This is the lower half of a 56 g folding toy quadcopter's body; everything else mounts on it. Datum: body middle, z from the ground, nose toward −y, mm.

- Upper frame: meets it at z 20, 31.6 wide, y −40.3 to 37.
- Four arms: pivots (±27.1, −30.3) and (±27, 32). Open 41° ahead of and 35° behind abeam, they fold 135° toward each other. Rings are 8.6 across, bore 3.5, underside z 17, with two notches in the rim, one for each end position. Hold them against 1.3 mN·m.
- Screws from below: 1.4 x 8 up each pivot; 1.4 x 6 at (±8, −30) and (±10.3, 32.2) into canopy bosses ending at z 24.5.
- Battery tray ears: undersides z 13.6 at y −30.2, z 15.6 at y 32.
- Battery door: slides on from the tail; flanges 23 across, undersides z 10.1; 6 wide tooth hooking down at y −26.
- Bezel neck: 15 across, at (0, −38.8, 20), looking 16° down.

50,000 a year.

So many interfaces on one piece, 50,000 times a year, call for a moulding. ABS gives tough 1 mm walls and can also be the spring.

The mould parts at z 20. Each shoulder carries half a hinge post, 3.4 mm across for the 3.5 mm bore, on a pad with crossed ribs just under the ring. The pivot screw's head sinks into a well below it.

Beside each post stands a tapered leaf, 1.1 mm thick at its head and 1.9 at its root, over a window in the floor so that it can flex. Lifted 0.9 mm at 5 N/mm it carries 4.5 N; over 9.4 mm that makes about 20 MPa at the root, which ABS stands.

Four hollow towers take the canopy screws up to z 24.5. The door's flanges run on two rails with their tops at z 10, and its tooth catches behind a bar in a low boss under the belly. Two short bosses carry the tray.

The model, in build123d:

```python
"""Lower shell."""

from functools import cache
from math import atan2, cos, pi, radians, sin, tan
from build123d import *

WALL = 1.0
DRAFT = 1.5
FINE_DRAFT = 0.6
POST_DRAFT = 1
PLAY = 0.2
SEAM_Z = 20
BELLY_Z = 8.5
LOWER_ROWS = [(BELLY_Z, 10.5, -31.5, 32.8), (9, 11.8, -33, 33.9), (10, 13.2, -34.8, 35), (12, 14.6, -37, 36), (15.5, 15.5, -39.2, 36.7), (SEAM_Z, 15.8, -40.3, 37)]
UPPER_ROWS = [LOWER_ROWS[-1], (38, 13.8, -40, 36.6)]
NOSE_START_Y = -8
NOSE_FULLNESS = 0.83
TAIL_R = 2.5
BEZEL_AT = (0, -38.8, SEAM_Z)
BEZEL_TILT = 16
BEZEL_SEAT = 1.6
BEZEL_NECK_R = 7.5
FRONT = (27.1, -30.3, -41, 1)
REAR = (27, 32, 35, -1)
FOLD = 135
SHOULDER_R = 5.6
SHOULDER_SPREAD = {FRONT: (3, 0), REAR: (0, 5)}
SHOULDER_REACH = {FRONT: 1, REAR: -0.1}
SHOULDER_EDGE = 0.5
SHOULDER_Z = 13.8
EAVE_Z = 25.3
RIDGE_Z = 26.4
ROOT_FILLETS = (4.5, 2.5)  # on the side that the arm folds to, and on the other
ROOT_FLARE = {FRONT: (14.9, 3.2, 6.5), REAR: (15.5, 1.4, 4.2)}  # where that other side meets the hull, and how it runs on into it: inward and along
FORK_Z = (16.6, 23.2)
POST_D = 3.4
POST_JOINT_Z = 20.5
PAD_D = 5.2
PAD_RIB = (3.6, 0.9)  # reach and width of the crossed ribs that the ring turns on
END_PLAY = 0.15  # both ends together
LEAF_HEAD = (1.1, 4)
LEAF_HEAD_R = 0.8
LEAF_ROOT = 10.5
LEAF_INNER = 4.4
LEAF_T = (1.1, 1.9)  # at its head and at its root
LEAF_Z = (15, 18.5)
LEAF_LEAD_IN = 0.3  # for the ring, as the arm is set on its post
ARM_HALF = 2.8
ARM_Z = (17, 22.5)
PILOT_D = 1.1
CLEAR_D = 1.6
HEAD_ROOM_D = 3
BOSS_D = 3.2
SHORT_SCREW = 4
PIVOT_SEAT_Z = 16
TOWERS = [(8, -30), (-8, -30), (10.3, 32.2), (-10.3, 32.2)]
TOWER_Z = (23.3, 24.5)
TOWER_D = 5.2
LOCATOR_X = (13.4, 14.6)
LOCATOR_Y = (-3, 9)
BAY_HALF = 10.5
BAY_Y = (-24.5, 29.4)
RAIL_Z = 10
RAIL_FRONT_Y = -16
RAIL_LAP = 1
DOOR_TRAVEL = 65
LATCH_NOSE_HALF = 3
LATCH_WINDOW_Y = (-28, -25.8)
LATCH_BAR_Z = (7.3, 8.4)
TRAY_Z = (11.3, 20.1)
TRAY_SCREWS = [(0, -30.2, 13.6), (0, 32, 15.6)]
BEZEL_PLANE = Plane(BEZEL_AT, x_dir=(1, 0, 0), z_dir=(0, cos(radians(BEZEL_TILT)), sin(radians(BEZEL_TILT))))


def polar(r, angle):
    return Vector(r * cos(radians(angle)), r * sin(radians(angle)))


def level(z):
    return Plane.XY.offset(z)


def pin(at, d, z0, z1, draft=FINE_DRAFT):
    """A round boss or core pin that is d across at z0 and narrows toward z1."""
    height = abs(z1 - z0)
    plane = Plane((at[0], at[1], z0), z_dir=(0, 0, z1 - z0))
    return Solid.make_cone(d / 2, d / 2 - height * tan(radians(draft)), height, plane) if draft else Solid.make_cylinder(d / 2, height, plane)


def slab(x0, x1, y0, y1, z0, z1):
    return Solid.make_box(abs(x1 - x0), abs(y1 - y0), abs(z1 - z0), Plane((min(x0, x1), min(y0, y1), min(z0, z1))))


def drafted(sketch, z0, z1, draft=DRAFT):
    """A flat outline raised from z0 to z1, narrowing on the way."""
    with BuildPart() as solid:
        with BuildSketch():
            add(sketch)
        extrude(amount=abs(z1 - z0), taper=draft)
    raised = solid.part if solid.part.center().Z * (z1 - z0) > 0 else solid.part.mirror(Plane.XY)
    return raised.moved(Pos(0, 0, z0))


def rib(x0, x1, y0, y1, z0, z1, draft=FINE_DRAFT):
    """A block that has these sizes at z0 and narrows toward z1."""
    with BuildSketch() as base:
        with Locations(((x0 + x1) / 2, (y0 + y1) / 2)):
            Rectangle(abs(x1 - x0), abs(y1 - y0))
    return drafted(base.sketch, z0, z1, draft)


def both_sides(shape):
    return [shape, shape.mirror(Plane.YZ)]


def hull_outline(half, nose, tail, corner):
    with BuildSketch() as outline:
        with BuildLine():
            bow = NOSE_START_Y + NOSE_FULLNESS * (nose - NOSE_START_Y)
            for side in (1, -1):
                Bezier((0, nose), (side * NOSE_FULLNESS * half, nose), (side * half, bow), (side * half, NOSE_START_Y))
            FilletPolyline((half, NOSE_START_Y), (half, tail), (-half, tail), (-half, NOSE_START_Y), radius=corner)
        make_face()
    return outline.sketch


@cache
def hull(upper, inset=0.0):
    """The body above or below the main seam; with an inset, the room inside it."""
    rows = UPPER_ROWS if upper else LOWER_ROWS
    with BuildPart() as solid:
        for k, (z, half, nose, tail) in enumerate(rows):
            before, after = rows[max(k - 1, 0)], rows[min(k + 1, len(rows) - 1)]
            lean = 0 if upper or z == SEAM_Z else pi / 2 if k == 0 else atan2(after[1] - before[1], after[0] - before[0])
            step = inset * max(cos(lean), 0.2)
            with BuildSketch(level(z + inset * sin(lean))):
                add(hull_outline(half - step, nose + step, tail - step, TAIL_R - step))
        loft()
    return solid.part


def shoulder_plane(shoulder, turn=0):
    """At a left pivot, with X along the open arm (or turned from it toward the fold) and Y on the side that the arm folds to."""
    x, y, angle, way = shoulder
    return Plane((x, y, 0), x_dir=polar(1, angle + way * turn), z_dir=(0, 0, way))


def at_shoulder(shoulder, along, beside, turn=0):
    return shoulder_plane(shoulder, turn).from_local_coords((along, beside, 0))


def at_pivots(feature, *sizes):
    """A feature of one shoulder, at all four."""
    return [copy for shoulder in (FRONT, REAR) for copy in both_sides(feature(shoulder, *sizes))]


def shoulder_shape(shoulder, points, turn=0):
    with BuildSketch() as shape:
        with BuildLine():
            Polyline(*[at_shoulder(shoulder, *p, turn) for p in points], close=True)
        make_face()
    return shape.sketch


@cache
def shoulder_outline(shoulder, inset=0.0):
    """A round-ended stub that flares into the hull on both sides."""
    x, y, angle, way = shoulder
    r, (spread, shut_spread), flank = SHOULDER_R - inset, SHOULDER_SPREAD[shoulder], LOWER_ROWS[-1][1] - 0.3 - inset
    centre = at_shoulder(shoulder, SHOULDER_REACH[shoulder], 0)
    open_start, shut_start = centre + polar(r, angle + way * (90 - spread)), centre + polar(r, angle - way * (90 - shut_spread))
    open_way, shut_way = polar(1, angle - way * spread), polar(1, angle + way * shut_spread)
    open_root = open_start - open_way * ((open_start.X - flank) / open_way.X)
    shut_flank, inward, along = ROOT_FLARE[shoulder]
    shut_root = shut_start - shut_way * ((shut_start.X - shut_flank + inset) / shut_way.X)
    flare_end, shut_end = open_root + Vector(-1.6, way * 6), shut_root - Vector(inward, way * along)
    with BuildSketch() as outline:
        with BuildLine():
            ThreePointArc(open_start, centre + polar(r, angle), shut_start)
            FilletPolyline(open_start, open_root, flare_end, radius=ROOT_FILLETS[0] + inset)
            FilletPolyline(shut_start, shut_root, shut_end, radius=ROOT_FILLETS[1] + inset)
            Polyline(flare_end, (10, flare_end.Y), (10, shut_end.Y), shut_end)
        make_face()
    return outline.sketch


def under_gable(shoulder, drop):
    x, y, angle, way = shoulder
    half, eave = 3 * SHOULDER_R, RIDGE_Z - 3 * (RIDGE_Z - EAVE_Z) - drop
    with BuildPart() as solid:
        with BuildSketch(Plane((x, y, 0), x_dir=polar(1, angle + 90), z_dir=polar(1, angle))):
            Polygon((-half, 0), (half, 0), (half, eave), (0, RIDGE_Z - drop), (-half, eave), align=None)
        extrude(amount=40, both=True)
    return solid.part


@cache
def shoulder_body(shoulder, upper, inset=0.0):
    with BuildPart() as solid:
        add(drafted(shoulder_outline(shoulder, inset), SEAM_Z, RIDGE_Z + 1 if upper else SHOULDER_Z + inset))
        if upper:
            add(under_gable(shoulder, inset), mode=Mode.INTERSECT)
        if not inset:
            flanks = [f for f in solid.faces() if abs(f.normal_at().Z) < 0.1]
            rim = [e for f in flanks for e in f.edges() if abs(e.tangent_at().Z) < 0.5 and abs(e.center().Z - SEAM_Z) > 1 and e.center().X > 11]
            fillet(rim, SHOULDER_EDGE)
    return solid.part


@cache
def half_body(upper, inset=0.0):
    with BuildPart() as solid:
        add(hull(upper, inset))
        add(at_pivots(shoulder_body, upper, inset))
    return solid.part


def fork_opening(shoulder, beside, z0, z1, margin=0.0):
    """The gap that the arm sweeps, from the open stop to a line this far beside the folded arm."""
    with BuildSketch() as gap:
        add(shoulder_shape(shoulder, [(0, -ARM_HALF - margin), (9, -ARM_HALF - margin), (9, 9), (0, 9)]))
        add(shoulder_shape(shoulder, [(0, beside), (16, beside), (16, 0), (9, -9), (0, -9)], FOLD))
    return drafted(gap.sketch, z0, z1, FINE_DRAFT)


def leaf_outline(shoulder, margin=0.0, length=16):
    """A tapered leaf with a round head."""
    (along, beside), (thin, thick) = LEAF_HEAD, LEAF_T
    inner, back, head = LEAF_INNER - margin, LEAF_INNER + margin, LEAF_HEAD_R + margin
    with BuildSketch() as outline:
        add(shoulder_shape(shoulder, [(along, inner), (length, inner), (length, back + thick), (min(LEAF_ROOT, length - 0.1), back + thick), (along, back + thin), (along - 0.8 * head, beside + 0.5 * head)], FOLD))
        with Locations(at_shoulder(shoulder, along, beside, FOLD)):
            Circle(head)
    return outline.sketch


def behind_bezel(depth):
    """All that lies in front of a plane this far behind the bezel's rim."""
    return BEZEL_PLANE.offset(depth).location * slab(-14, 14, -16, 16, -12, 0)


def neck_hole():
    return Solid.make_cone(BEZEL_NECK_R + 0.2, BEZEL_NECK_R + 0.1, 6, BEZEL_PLANE)


def pivot_post(shoulder, foot, seat, pad_d):
    """A pad with crossed ribs from the shell to the ring's face, and half of the post beyond it."""
    reach, width = PAD_RIB
    way = 1 if seat < POST_JOINT_Z else -1
    tip = POST_JOINT_Z - way * 0.3
    with BuildPart() as post:
        add(pin(shoulder, pad_d, foot, seat, POST_DRAFT))
        add([Location(shoulder[:2], shoulder[2] + turn) * rib(-reach, reach, -width / 2 - 0.03, width / 2 + 0.03, foot, seat) for turn in (0, 90)])
        add([pin(shoulder, POST_D, seat, tip), pin(shoulder, POST_D - 0.1, tip, POST_JOINT_Z, 35)])
    return post.part


def lower_post(shoulder):
    return pivot_post(shoulder, SHOULDER_Z + WALL / 2, ARM_Z[0] - END_PLAY / 2, PAD_D)


def screw_well(at, mouth, seat, through, d=HEAD_ROOM_D, hole=CLEAR_D, draft=0):
    """A cored well for a screw's head, with the clearance hole beyond its seat."""
    return pin(at, d + round(2 * abs(seat - mouth) * tan(radians(FINE_DRAFT)), 1), mouth, seat).fuse(pin(at, hole, seat, through, draft))


def door_opening(margin, z0, z1):
    """The mouth of the bay, which runs out at the tail."""
    with BuildSketch() as outline:
        with Locations((0, BAY_Y[0] + margin)):
            RectangleRounded(2 * (BAY_HALF - margin), DOOR_TRAVEL, 1 - margin, align=(Align.CENTER, Align.MIN))
    return drafted(outline.sketch, z0, z1, 0)


def chin(top):
    """The lower end of the tail, which belongs to the door."""
    return slab(-20, 20, BAY_Y[1], 45, 0, top)


def detent_leaf(shoulder):
    """The leaf stands free over a window in the floor, and is tied to the floor at its root."""
    leaf = leaf_outline(shoulder) & shoulder_outline(shoulder, WALL / 2)
    root = leaf - leaf_outline(shoulder, 0.3, LEAF_ROOT)
    with BuildPart() as spring:
        add(drafted(leaf, *LEAF_Z, FINE_DRAFT))
        chamfer(spring.faces().sort_by(Axis.Z)[-1].edges(), LEAF_LEAD_IN)
        add(drafted(root, LEAF_Z[0], SHOULDER_Z + WALL / 2, 0))
    return spring.part


def leaf_window(shoulder, margin, z0, z1):
    return drafted(leaf_outline(shoulder, margin, LEAF_ROOT) & shoulder_outline(shoulder, WALL + 0.05), z0, z1, 0)


@cache
def under_belly():
    return slab(-20, 20, -45, 45, 0, SEAM_Z - 1).cut(hull(False, WALL / 2))


def locator(y):
    with BuildPart() as tab:
        add(rib(LOCATOR_X[0], LOWER_ROWS[-1][1] - 0.4, y - 0.55, y + 0.55, BELLY_Z, SEAM_Z - 1.5).cut(under_belly()))
        add(rib(LOCATOR_X[0] + 0.15, LOCATOR_X[1], y - 0.42, y + 0.42, SEAM_Z - 2, SEAM_Z + 1.2))
    return tab.part


@cache
def make_lower_shell():
    groove, nose = BAY_HALF + RAIL_LAP + PLAY, LATCH_NOSE_HALF + 0.3
    with BuildPart() as shell:
        add(half_body(False))
        add(half_body(False, WALL).cut(behind_bezel(BEZEL_SEAT + WALL), chin(TRAY_Z[0] + WALL)), mode=Mode.SUBTRACT)
        add([behind_bezel(BEZEL_SEAT), neck_hole()], mode=Mode.SUBTRACT)
        add(at_pivots(fork_opening, ARM_HALF + WALL + PLAY + 0.1, SEAM_Z + 1, FORK_Z[0]), mode=Mode.SUBTRACT)
        add(at_pivots(leaf_window, 0.3, SHOULDER_Z - 1, LEAF_Z[0]), mode=Mode.SUBTRACT)
        add(at_pivots(lower_post) + at_pivots(detent_leaf))
        add([pin(at, TOWER_D, BELLY_Z, TOWER_Z[1]).cut(under_belly()) for at in TOWERS])  # towers for the canopy screws
        add([pin(at, BOSS_D + 0.2, at[2] - SHORT_SCREW - WALL / 2, at[2], POST_DRAFT) for at in TRAY_SCREWS])
        add([tab for y in LOCATOR_Y for tab in both_sides(locator(y))])  # ribs that line up the frame
        add(both_sides(slab(BAY_HALF - 1, groove + 1, RAIL_FRONT_Y - 1, BAY_Y[1], BELLY_Z, RAIL_Z).cut(under_belly())))  # rails for the door
        add(at_pivots(screw_well, SHOULDER_Z, PIVOT_SEAT_Z, POST_JOINT_Z, HEAD_ROOM_D, CLEAR_D, FINE_DRAFT) + [screw_well(at, BELLY_Z - 0.5, *TOWER_Z) for at in TOWERS], mode=Mode.SUBTRACT)
        add([pin(at, PILOT_D, at[2], at[2] + WALL - SHORT_SCREW - 0.6, 0) for at in TRAY_SCREWS], mode=Mode.SUBTRACT)
        add([door_opening(0, BELLY_Z - 1, TRAY_Z[0]), chin(TRAY_Z[0]), slab(-groove, groove, RAIL_FRONT_Y - 0.5, BAY_Y[1] + 1, RAIL_Z, TRAY_Z[0])], mode=Mode.SUBTRACT)
        with BuildSketch(level(BELLY_Z)):  # a low boss with a bar that the door's tooth catches behind
            with Locations((0, BAY_Y[0])):
                RectangleRounded(2 * (nose + WALL + 0.2), BAY_Y[0] - LATCH_WINDOW_Y[0] + WALL + 0.2, 1, align=(Align.CENTER, Align.MAX))
        extrude(amount=LATCH_BAR_Z[0] - BELLY_Z, taper=5)
        add([slab(-nose, nose, *LATCH_WINDOW_Y, 0, RAIL_Z), slab(-nose, nose, LATCH_WINDOW_Y[1], BAY_Y[0], LATCH_BAR_Z[1], RAIL_Z)], mode=Mode.SUBTRACT)
    return shell.part


result = make_lower_shell()
```
